J4's belt pulley sits at the back of the elbow and its reducer at the front; this part carries the drive between them. Measure from the reducer's input hub, going back.

The hub is 42 mm across, with a 26 mm recess 2.5 mm deep and four M3 threads on 35 mm. A 6805 bearing (25 x 37 x 7), already pressed into a plate, starts at 150 mm. The pulley follows at 157 mm: 25 mm bore, 16 mm long, 3 mm key. At 173 mm, still inside the pulley, the cable sleeve's bearing begins. A 17 mm cable sleeve runs through the middle and turns separately.

A fixed guard surrounds it, 46 mm inside over the first 10 mm and narrowing to 31 mm. Peak torque is 1.06 N m at up to 2,800 rpm. The reducer is sealed and mustn't take any pressing force. 300 a year.

Torque is tiny here: 1.06 N m on a 27/19 mm tube is 0.4 MPa. What matters is low inertia and running true, so I turn it from 6061 in one piece and anodise it.

The 19 mm bore clears the cable sleeve by 1 mm all round, and the 27 mm outside clears the guard by 2. At the front a 4 mm flange takes the four M3 screws, and a 2 mm spigot centres it in the hub.

The bearing's journal is 24.98 mm, a sliding fit set with retaining compound, so no press fit bears on the reducer. Behind it the pulley's seat is 24.96 mm, and the shaft ends at 172 mm, 1 mm short of the sleeve's bearing.

The shoulder in front of the journal stands at 149.5 mm, 0.5 mm short of the bearing. At 150 mm it would touch: if the shaft came out 0.1 mm long, the plate's screws would push it that far into the reducer. Housing, reducer, plate and shaft at 0.1 mm each add up to 0.4 mm, which still leaves 0.1 mm free.

The key seat leaves 1.2 mm of wall over the bore. That is thin, but the key pushes with only 1.06/0.0125 = 85 N.

CAD program (CadQuery, mm):

```python
"""J4 shaft."""

import cadquery as cq

LEAD = 0.5  # chamfer at seats and spigots
PLAY = 0.04  # comes off the diameter of a spigot
CLEARANCE = {3: 3.4, 4: 4.5, 5: 5.5, 6: 6.6, 8: 9, 10: 10.5, 12: 13.5}

WAVE_25_HOLLOW_FLANGE = 14
WAVE_25_HOLLOW_BACK = (35, 4, 3)  # bolt circle, count, thread on the input hub
WAVE_25_HOLLOW_HUB = 42
HUB_PROUD = 1
BEARING = (25, 37, 7, 28.8)
JOURNAL_SLIP = 0.01
J4_SHAFT_D, J4_SHAFT_BORE, J4_KEY = 27, 19, (3, 2, 14)  # the key's width, and its ends from the bearing's face
CASE_BACK = -62
NOSE_FACE = 100
DRIVE_PLATE = 10

HUB_RECESS = J4_SHAFT_D - 1
J4_PULLEY_SEAT = J4_KEY[2] + 2
J4_HUB_X = NOSE_FACE - WAVE_25_HOLLOW_FLANGE - HUB_PROUD
J4_SHAFT_GAP = 0.5  # between shoulder and bearing, so that the plate's screws don't push the shaft into the reducer
J4_SHAFT_FLANGE, J4_SHAFT_SHOULDER = 4, J4_HUB_X - CASE_BACK + DRIVE_PLATE - BEARING[2] - J4_SHAFT_GAP
J4_SHAFT_PULLEY = J4_SHAFT_SHOULDER + J4_SHAFT_GAP + BEARING[2]
J4_JOURNAL = BEARING[0] - 2 * JOURNAL_SLIP  # the bearing slides on and is set with retaining compound, so that no press bears on the reducer
J4_SHAFT_LENGTH = J4_SHAFT_PULLEY + J4_PULLEY_SEAT - 1

spigot = (HUB_RECESS - PLAY) / 2
seat = (BEARING[0] - PLAY) / 2
J4_SHAFT_PROFILE = [
    (J4_SHAFT_BORE / 2, -2),
    (spigot - 0.3, -2),
    (spigot, -2 + 0.3),
    (spigot, 0),
    (WAVE_25_HOLLOW_HUB / 2, 0),
    (WAVE_25_HOLLOW_HUB / 2, J4_SHAFT_FLANGE),
    (J4_SHAFT_D / 2, J4_SHAFT_FLANGE),
    (J4_SHAFT_D / 2, J4_SHAFT_SHOULDER),
    (J4_JOURNAL / 2, J4_SHAFT_SHOULDER),
    (J4_JOURNAL / 2, J4_SHAFT_PULLEY),
    (seat, J4_SHAFT_PULLEY + 1),
    (seat, J4_SHAFT_LENGTH - LEAD),
    (seat - LEAD, J4_SHAFT_LENGTH),
    (J4_SHAFT_BORE / 2, J4_SHAFT_LENGTH),
]
J4_KEY_SEAT = BEARING[0] / 2 - 0.6 * J4_KEY[0]

shaft = cq.Workplane("XZ").polyline(J4_SHAFT_PROFILE).close().revolve(360, (0, 0), (0, 1))

keyway = (
    cq.Workplane("XZ", origin=(0, J4_KEY_SEAT, 0))
    .center(0, J4_SHAFT_PULLEY + (J4_KEY[1] + J4_KEY[2]) / 2)
    .slot2D(J4_KEY[2] - J4_KEY[1], J4_KEY[0], 90)
    .extrude(-J4_KEY[0])
)

pitch_circle, count, thread = WAVE_25_HOLLOW_BACK
holes = (
    cq.Workplane("XY")
    .polarArray(pitch_circle / 2, 0, 360, count)
    .circle(CLEARANCE[thread] / 2)
    .extrude(J4_SHAFT_FLANGE + 1)
)

result = shaft.cut(keyway).cut(holes)
```
